- One sheet of a servo rotor's core, which carries the magnets' flux and passes up to 3.82 N m to the shaft.
- Datum: shaft axis.
- Shaft: 14 mm, with one keyway 3 mm wide whose floor lies 6.1 mm from the axis.
- Magnets: eight to a row, each an arc of 41° with an inner radius of 12.1 mm, bonded on. They need locating round the core.
- There are two rows, each 27.5 mm long. The second must stand 7.5° round from the first, on the same keyway.
- The stator sheets of this motor leave round waste of 31 mm, free for use.
- 110 sheets fill 55 mm; 660,000 a year.

At 660,000 a year the sheet is stamped, and it comes out of the stator sheet's waste in the same die. That settles the material too: 0.5 mm M400-50A.

One shape has to serve both magnet rows. The key tab stands 3.75° off a pole's middle, half the offset between the rows. Turned over, the same sheet puts the poles 3.75° to the other side, so 55 sheets each way give the 7.5°.

Eight ribs, 0.8 mm wide, stand 0.58 mm out between the magnets and place them. The gap between two magnets is 4° at radius 12.1, or 0.84 mm, so the ribs fit closely. The rim between them lies at 12.07 mm, which leaves 0.03 mm for glue. The tab is 2.94 mm wide and ends 0.05 mm above the keyway's floor.

The part in CadQuery (millimetres):

```python
"""Rotor lamination. The key tab stands half the skew off a pole, so a sheet that is turned over gives the second row."""

import cadquery as cq

SHEET = 0.5
BOND = 0.03  # glue line
POLES = 8
SKEW = 7.5  # degrees between the rows
CORE_D = 24.2
CORE_BORE = 14.06
CORE_KEY = (3, 1.2)  # keyway in the shaft: wide, 0.3 more than its depth of 0.9
SHAFT_D = 14

# ribs between the magnets
ribs = (
    cq.Workplane("XY")
    .polarArray(CORE_D / 2, SKEW / 2 + 180 / POLES, 360, POLES)
    .rect(1.1, 0.8)
    .extrude(SHEET)
    .edges("|Z")
    .fillet(0.25)
)

key = (
    cq.Workplane("XY")
    .box(CORE_KEY[0] - 0.06, 2, SHEET, centered=(True, False, False))
    .edges("|Z")
    .fillet(0.25)
    .translate((0, SHAFT_D / 2 - CORE_KEY[1] + 0.3 + 0.05, 0))
)

sheet = (
    cq.Workplane("XY")
    .circle(CORE_D / 2 - BOND)
    .circle(CORE_BORE / 2)
    .extrude(SHEET)
    .union(ribs)
    .union(key)
)

result = sheet
```
